Design the running surface for an unlubricated piston seal in a vacuum pump. Depths are measured down from the valve plate's face.
- Seal: a PTFE lip, 75.9 mm across when free, for a 75 mm bore. Its contact edge travels between depths of about 7.0 and 28.4 mm, at 1,400 rpm.
- The sleeve is lowered over the seal during assembly.
- Valve plate above: an O-ring groove from 77.5 to 82.9 mm diameter presses on the sleeve's top.
- Holder: a seat 84 mm in diameter and 3 mm deep, level with the valve plate, over a 79.8 mm hole. Cooling air flows below the seat.
- Pressure difference up to 0.1 MPa, higher outside.
- Dry air; nearby parts reach about 80 °C.
- 20,000 a year, and replaceable.

The seal runs dry, so the bore must be hard, smooth and well cooled. 6061-T6 tube, turned and then hard anodised by 30 µm and polished, gives a hard skin on a metal that conducts heat well.

The wall is 2 mm, which gives 79 mm outside and clears the holder's hole. At 0.1 MPa its hoop stress is 0.1 x 37.5/2 = 1.9 MPa, so stiffness for turning matters more than pressure.

A plain tube would end inside the O-ring's groove. A flange of 83.9 mm diameter and 3 mm thickness covers the whole groove and sits in the holder's seat.

The sleeve is 32 mm long. Its last 2 mm open to 76.6 mm, wider than the free lip, so it slides over the seal without cutting it. The straight bore ends at 30 mm, 1.6 mm beyond the lip's lowest point.

The model, in OpenSCAD:

```openscad
// Cylinder sleeve.

$fn = 192;

BORE = 75;
SLEEVE_D = 79;
SLEEVE_L = 32;
FLANGE_D = 84;
FLANGE_T = 3;

bore = BORE / 2;
wall = SLEEVE_D / 2;
flange = FLANGE_D / 2 - 0.05;

// A solid of revolution about z from (radius, z) corners.
module turned(outline) {
    rotate_extrude()
        polygon(outline);
}

turned([
    [bore, 0],
    [flange, 0],
    [flange, -FLANGE_T],
    [wall, -FLANGE_T],
    [wall, -SLEEVE_L],
    [bore + 0.8, -SLEEVE_L],
    [bore, 2 - SLEEVE_L]
]);
```
